- This gear takes the drive from a servo motor to the centre gear of a robot's turning axis.
- Motor shaft: 16 mm, with a 5 mm parallel key. From the motor's flange face, the shaft's shoulder is at 5 mm and its end at 30 mm.
- Centre gear: module 1.5, 73 teeth, 20°, on centres of 70.5 mm. Its teeth lie from 19 to 31 mm from the flange face and are thinned by 0.06 mm.
- The gear goes in with the motor, through a 38 mm hole.
- Torque 2.55 N m rated and 7.65 N m at the peak, in both directions, at up to 3,960 rpm.
- No weight takes up the play, so the teeth may have at most 0.15 mm between them.
- Runs in grease; 300 a year.

Centres of 70.5 mm at module 1.5 make 94 teeth in all, so this gear has 21. Over the tips it measures 34.5 mm and passes the 38 mm hole.

It fills the shaft from shoulder to end, 25 mm: a plain hub of 26 mm diameter and 11 mm length, then 14 mm of teeth, of which 11 mm mesh. The peak force is 7.65 / 0.01575 = 486 N. That bends the tooth roots with about 486 / (11 × 1.5 × 0.33) = 90 MPa, which is light; wear under constant reversal is the real concern. I therefore take 16MnCr5, hobbed and case-hardened, with the bore ground afterwards so that the teeth run true.

The teeth are thinned by 0.06 mm, which with the centre gear gives 0.12 mm of play. The keyway's corners leave 3.3 mm under the tooth roots. An M5 set screw opposite the key, in the hub and clear of the teeth, holds the gear along the shaft.

The model, in CadQuery:

```python
"""Swing pinion. z = 0 is the hub's end on the shaft's shoulder, 5 mm from the motor's flange face; z runs toward the shaft's end."""

import math
import cadquery as cq

SHAFT, KEY = 16, 5  # the motor's shaft and its key
SWING_MODULE = 1.5
SWING_TEETH = 21
SWING_BACKLASH = 0.04  # of the module, off each gear of a pair; less at the turning axis, where no weight takes up the play
HUB, SHOULDER, LENGTH = 26, 11, 25
EDGE = 0.3


def tooth_outline(module, teeth, backlash):
    """An involute spur gear of 20 degrees, with a tooth on +x."""
    pitch = module * teeth / 2
    base, root, tip = pitch * math.cos(math.radians(20)), pitch - 1.25 * module, pitch + module
    roll = lambda r: math.tan(math.acos(min(base / r, 1))) - math.acos(min(base / r, 1))
    half = lambda r: (math.pi / 2 - backlash) / teeth + roll(pitch) - roll(r)
    at = lambda r, a: (r * math.cos(a), r * math.sin(a))
    foot = max(base, root)
    middle = (foot + tip) / 2
    gear = cq.Workplane("XY", origin=(0, 0, SHOULDER)).moveTo(*at(root, -half(root)))
    for k in range(teeth):
        a = 2 * math.pi * k / teeth
        if k:
            gear = gear.lineTo(*at(root, a - half(root)))
        if foot > root:
            gear = gear.lineTo(*at(foot, a - half(foot)))
        gear = (
            gear.threePointArc(at(middle, a - half(middle)), at(tip, a - half(tip)))
            .threePointArc(at(tip, a), at(tip, a + half(tip)))
            .threePointArc(at(middle, a + half(middle)), at(foot, a + half(foot)))
        )
        if foot > root:
            gear = gear.lineTo(*at(root, a + half(root)))
    return gear.close()


# The turned blank, with a chamfer on each square outside corner
bore, hub, tip = SHAFT / 2, HUB / 2, SWING_MODULE * (SWING_TEETH + 2) / 2
blank = (
    cq.Workplane("XZ")
    .polyline([
        (bore + EDGE, 0), (hub - EDGE, 0), (hub, EDGE), (hub, SHOULDER),
        (tip - EDGE, SHOULDER), (tip, SHOULDER + EDGE), (tip, LENGTH - EDGE), (tip - EDGE, LENGTH),
        (bore + EDGE, LENGTH), (bore, LENGTH - EDGE), (bore, EDGE),
    ])
    .close()
    .revolve(360, (0, 0), (0, 1))
)

# The gaps between the teeth
gear = tooth_outline(SWING_MODULE, SWING_TEETH, SWING_BACKLASH).extrude(LENGTH - SHOULDER)
gaps = (
    cq.Workplane("XY", origin=(0, 0, SHOULDER))
    .circle(SWING_MODULE * (SWING_TEETH + 4) / 2)
    .extrude(LENGTH - SHOULDER)
    .cut(gear)
)

# DIN 6885 keyway in a hub on this motor's shaft
keyway = cq.Workplane("XY").box(SHAFT / 2 + 0.46 * KEY, KEY, LENGTH, centered=(False, True, False))

# M5 set screw, through the hub's wall into the bore
screw = cq.Workplane("YZ", origin=(-hub, 0, 5.5)).circle(5 / 2).extrude(6)

result = blank.cut(gaps).cut(keyway).cut(screw)
```
